- Two of these pieces close on each other to form a U-shaped air tube, split in the plane of the U. It joins the legs of a small tuning slide.
- The legs end in sockets of 12.1 mm bore, 4 mm deep, parallel and 19.5 mm apart.
- The air passage is 11.2 mm before and after.
- A small knob, 5.2 mm across its foot, is fixed on the back of one piece at the middle of the bend. The player pulls on it with up to 25 N.
- Airtight at 0.15 bar, in wet breath. The legs are soft-soldered on afterwards.
- The maker's bender can't go below an 18 mm radius on this tube.
- 3,000 pieces a year.

Legs 19.5 mm apart ask for a bend radius of 9.75 mm, far below what the bender does. Each half is therefore pressed from 0.4 mm brass C260 sheet, to 12 mm outside and 11.2 mm inside.

A butt seam on 0.4 mm would hardly hold filler. Over half its length the piece has lips that reach past the middle plane; over the other half its edges are cut back to drop between such lips. Turned over, the same piece fits itself, so one set of tools makes both. The overlap is 1.4 mm, or 3.5 walls, with a 0.05 mm gap for silver braze, which stays solid when the legs are soldered on.

Straight ends of 3.8 mm enter the sockets. In the plane of the U, the pull on the knob gives 12.5 × 9.75 / 41 = 3 MPa.

The part in CadQuery (millimetres):

```python
"""Plain crook half."""

from math import sqrt
import cadquery as cq

GAP, LAP, BUTT = 0.05, 4, 0.2  # solder gap a side, a tube's lap in its socket, and the gap between ends there
TUBE_D = 12
TUBE_WALL = 0.4
LEGS = 19.5


def lap_line(r, wall, lipped):
    """A seam's face in a half section, from the bore to the skin: the inside of a lip, or the skived edge that it laps"""
    y = r - wall - GAP * (not lipped)
    return [((-1 if lipped else 1) * sqrt(skin ** 2 - y ** 2), y) for skin in (r - wall, r)]


def half_section(plane, r, wall, lipped):
    """Half a tube, toward +Z."""
    (bore_z, y), (skin_z, _) = lap_line(r, wall, lipped)
    return (
        plane.moveTo(-y, bore_z)
        .threePointArc((0, r - wall), (y, bore_z))
        .lineTo(y, skin_z)
        .threePointArc((0, r), (-y, skin_z))
        .close()
    )


bend = LEGS / 2
mid = bend * sqrt(0.5)
end = LAP - BUTT

# Centre line in XY, in two halves that meet at the bottom of the bow
lipped_path = (
    cq.Workplane("XY")
    .moveTo(-bend, end)
    .lineTo(-bend, 0)
    .threePointArc((-mid, -mid), (0, -bend))
)
skived_path = (
    cq.Workplane("XY")
    .moveTo(0, -bend)
    .threePointArc((mid, -mid), (bend, 0))
    .lineTo(bend, end)
)

# Each half has the lips for half the length
lipped_run = half_section(
    cq.Workplane("XZ", origin=(-bend, end, 0)), TUBE_D / 2, TUBE_WALL, True
).sweep(lipped_path)
skived_run = half_section(
    cq.Workplane("YZ", origin=(0, -bend, 0)), TUBE_D / 2, TUBE_WALL, False
).sweep(skived_path)

result = lipped_run.union(skived_run)
```
